Inside a drone's body, this piece joins the coupling of a sideways arm to the central frame and carries the arm's wiring. Radii are from the aircraft's centre.

- Inner neighbour: a block from radius 96 to 116 mm with a 35.25 mm bore. A 3 mm pin stands down into the bore from above at radius 100, already in place when this piece slides in blind from outside.
- Outer neighbour: a coupling with a 32.75 mm tail that enters from radius 245 inward. A 3 mm pin crosses the joint at radius 238, from below on one side of the aircraft and from above on the other.
- Our adhesives need a gap of 0.05 to 0.2 mm. The pins set the arm's angle about its own axis.
- The rotor lifts with up to 90 N at radius 800.
- Lead plugs of 16 x 8 mm section pass through.
- 600 a year.

Bending is worst at the block's outer face: 90 N x (800 - 116) mm = 62 N m. A 35 x 1 mm tube of 6061-T6 has a section modulus of 883 mm³, so it sees 70 MPa, about a quarter of yield. Its sizes also give a 0.125 mm bond gap at both joints, and the 33 mm bore passes the plugs.

The tube is sawn to 149 mm, from radius 96 to 245. At the inner end a slot 3.05 mm wide and 6 mm long finds the pin; its mouth flares to about 5 mm because nobody can see it engage. The slot lies wholly inside the block, away from the highest stress.

At the outer end a 3 mm hole goes through both walls, so one part serves either side of the aircraft. It is drilled in line with the slot, which carries the angle from one pin to the other. The tube is anodised.

CAD program (FreeCAD, mm):

```python
"""Side spar. z runs outward from its inner end, which lies at radius 96; x points down, so the slot is on top."""

import math
import FreeCAD as App
import Part
from FreeCAD import Vector

PIN_D = 3
STUB_END = 286
BLOCK_L = 20
SIDE_BLOCK_R = 106
SPAR_NOTCH = (3.05, 6, 1, 2)
TUBE_D, TUBE_WALL = 35, 1
SOCKET_BODY = (35, 41)
SPAR_PIN_AT = -48


def sin(degrees):
    return math.sin(math.radians(degrees))


def cos(degrees):
    return math.cos(math.radians(degrees))


def both_sides(half):
    """A whole outline from its half on +y."""
    return [*half, *((x, -y) for x, y in reversed(half))]


def drills(holes):
    return [Part.makeCylinder(d / 2, depth, mouth, way) for mouth, way, d, depth in holes]


def radial_hole(z, turn, diameter, radius, depth):
    """From a radius toward the axis: mouth, direction, diameter, depth."""
    way = Vector(cos(turn), sin(turn), 0)
    return way * radius + Vector(0, 0, z), way * -1, diameter, depth


def notch(width, length, flare, lead):
    """A round-ended slot from z = 0, its mouth flared."""
    end = length - width / 2
    half = [(end, width / 2), (lead, width / 2), (0, width / 2 + flare), (-1, width / 2 + flare)]
    points = [Vector(0, y, z) for z, y in both_sides(half)]
    sides = Part.makePolygon(points)
    round_end = Part.Arc(points[-1], Vector(0, 0, length), points[0]).toShape()
    return Part.Face(Part.Wire([*sides.Edges, round_end]))


def tube(diameter, wall, length):
    return Part.makeCylinder(diameter / 2, length).cut(Part.makeCylinder(diameter / 2 - wall, length))


SPAR_END = STUB_END - SOCKET_BODY[1]
SIDE_SPAR_L = SPAR_END - SIDE_BLOCK_R + BLOCK_L / 2


def spar_hole(length):
    return radial_hole(length + SOCKET_BODY[1] + SPAR_PIN_AT, 0, PIN_D, TUBE_D / 2 + 1, TUBE_D + 2)


length = SIDE_SPAR_L

cut = tube(TUBE_D, TUBE_WALL, length)
cut = cut.cut(notch(*SPAR_NOTCH).extrude(Vector(-TUBE_D, 0, 0)))
cut = cut.cut(drills([spar_hole(length)]))

result = cut
Part.show(result)
```
